In the welded base of a doner cutting machine, a short post near each rear corner joins the bottom frame to a sloping top rail. Heights are from the top of the bottom frame.

- The bottom frame's top is flat and level.
- The top rail is 30 mm wide. Its underside is 124 mm up at the post's centreline and rises 3° to the rear.
- A side panel lies against the post's outer face, 15 mm from the centreline. One M5 screw holds it from outside, 78 mm up on the centreline, and is undone at service.
- Another frame post touches the rear face, 15 mm behind the centreline.
- Load: up to 200 N downward.
- The frame round it is welded from stainless tube; the kitchen is washed nightly.
- One post stands at the left and one at the right: 400 a year.

The neighbours ask for flat faces 15 mm from the centreline, so I use 30 × 30 × 3 mm square tube in 304, which welds to the rest of the frame and stands washing. Load does not set the wall: 200 N on the 267 mm² left beside the two screw holes is 0.75 MPa. The 3 mm is there for welding and for the screw.

A 3 mm wall holds too few threads for an M5 screw that is undone often, so the post has a 7 mm hole, countersunk for a flush rivet nut. The panel can then lie flat on the tube.

The lower end is sawn square. The upper end is sawn at 3°, higher at the rear, so the rail sits without a gap to fill. The same hole is drilled in the opposite wall, 78 mm up. One piece then serves both sides without a mirrored version, and the unused hole faces inward.

The part in FreeCAD (millimetres):

```python
"""Rear upright."""

import math
import FreeCAD as App
import Part
from FreeCAD import Vector

SIDES = (-1, 1)
RIVET_NUT = {4: (6, 9, 4.5), 5: (7, 11, 5.5), 6: (9, 13, 6.5), 8: (11, 15, 8)}  # countersunk blind rivet nuts: hole, length as set, length of thread


def cos(angle):
    return math.cos(math.radians(angle))


def tan(angle):
    return math.tan(math.radians(angle))


SKIN = 1.5
BASE_Y = 665  # rear face of this post
SLOPE = 3  # the top rail's rise to the rear, in degrees
DECK_Z = 230
SQUARE = (30, 30, 3)
SILL_Z = 77  # underside of the frame
SILL_TOP = SILL_Z + 30
UPRIGHT_Y = BASE_Y - 15
TOP_RAIL_DROP = 2 * SKIN + 15
SIDE_SCREW_Z = 185


def rounded_bar(w, h, radius, z, length):
    """Bar along z from height z, with its long edges rounded."""
    bar = Part.makeBox(w, h, length, Vector(-w / 2, -h / 2, z))
    corners = [e for e in bar.Edges if abs(e.Vertexes[0].Z - e.Vertexes[-1].Z) > length / 2]
    return bar.makeFillet(radius, corners)


def tube(size, length, bevel):
    """Hollow section along z; bevel is the saw's at the top end."""
    w, h, wall = size
    extra = max(w, h)
    outside = rounded_bar(w, h, wall + 1, -extra, length + 2 * extra)
    inside = rounded_bar(w - 2 * wall, h - 2 * wall, 1, -extra, length + 2 * extra)
    side = Part.makePolygon([
        Vector(-w, -h, 0),
        Vector(-w, h, 0),
        Vector(-w, h, length + h * tan(bevel)),
        Vector(-w, -h, length - h * tan(bevel)),
        Vector(-w, -h, 0),
    ])
    kept = Part.Face(side).extrude(Vector(2 * w, 0, 0))
    return outside.cut(inside).common(kept)


def rivet_holes(post, places, size, d):
    """A tube's wall is too thin to tap, so each of its screws has a rivet nut."""
    hole = RIVET_NUT[d][0]
    for point, way in places:
        inward = way * -1
        post = post.cut(Part.makeCylinder(hole / 2, size[2] + 0.5, point, inward))
        post = post.cut(Part.makeCone(hole / 2 + 1, hole / 2, 1, point, inward))
    return post


def deck_z(y, above=0):
    return DECK_Z + y * tan(SLOPE) + above / cos(SLOPE)


# the side screw's height on the post, in both side walls
screws = [(Vector(s * SQUARE[0] / 2, 0, SIDE_SCREW_Z - SILL_TOP), Vector(s, 0, 0)) for s in SIDES]

post = tube(SQUARE, deck_z(UPRIGHT_Y, -TOP_RAIL_DROP - 15) - SILL_TOP, SLOPE)
post = rivet_holes(post, screws, SQUARE, 5)

result = post
Part.show(result)
```
